- Seals a 2 mm ground needle against paint at 120 bar in an automatic spray gun. The needle strokes 1 mm at every switching.
- Pocket: 4.7 mm bore, 2.2 mm deep. Datum is its floor, which has a 2.1 mm hole for the needle.
- In front, from 2.2 to 3.0 mm, lies a steel ring with a 3.4 mm bore; paint comes from that side.
- A 3.2 × 1 mm FFKM O-ring shares the pocket.
- Wear must be taken up without adjustment.
- Friction has to stay low: the closing spring has only 42 N to spare over the paint's push.
- Dried paint on the needle should be kept out of the seal.
- Lacquer thinner, water-based paint, up to 80 °C. 1,000 a year, plus spares.

Low friction and resistance to thinner point to PTFE, in a filled seal grade for wear. It is turned from rod.

The rear is a sleeve 3.2 mm outside and 1.4 mm long, with the O-ring round it. The O-ring has 0.75 mm of radial room, so it is squeezed 25% and presses the sleeve on the needle. Paint pressure adds to that, and the rubber follows as the PTFE wears or creeps. The sleeve's wall is thin enough to give, about 0.6 mm. Its 1.95 mm bore is stretched over the needle, so it grips from the start.

A flange, 4.65 mm across and 0.8 mm thick, centres the piece in the pocket and fills the length in front of the O-ring. From it a collar tapers from 3.2 to 2.6 mm through the steel ring and wipes the needle. The floor backs the sleeve, with only 0.05 mm a side open round the needle.

CAD program (FreeCAD, mm):

```python
"""Packing. Z = 0 is the flange's front face, 2.2 mm in front of the pocket's floor; +Z points to the floor."""

import FreeCAD as App
import Part
from FreeCAD import Vector

GLAND_RING = (3.2, 1)
GLAND, GLAND_W = 0.75, 1.4  # depth and width for a 1 mm cord
GLAND_D = GLAND_RING[0] + 2 * GLAND  # the pocket's bore
PILOT_D = GLAND_D - 0.05
PACKING_BORE, PACKING_FLANGE = 1.95, 0.8  # the soft bore is stretched over the needle
COLLAR_ROOT, COLLAR_TIP, COLLAR_L = 3.2, 2.6, 0.8  # wipes the needle
PACKING_L = PACKING_FLANGE + GLAND_W


def section(*points):
    """Half a section through the Z axis, from (diameter, z) points."""
    corners = [Vector(d / 2, 0, z) for d, z in points]
    return Part.Face(Part.makePolygon(corners + corners[:1]))


sleeve = GLAND_RING[0]
packing = section(
    (PACKING_BORE, -COLLAR_L),
    (COLLAR_TIP, -COLLAR_L),
    (COLLAR_ROOT, 0),
    (PILOT_D, 0),
    (PILOT_D, PACKING_FLANGE),
    (sleeve, PACKING_FLANGE),
    (sleeve, PACKING_L),
    (PACKING_BORE, PACKING_L),
).revolve(Vector(0, 0, 0), Vector(0, 0, 1), 360)

result = packing
Part.show(result)
```
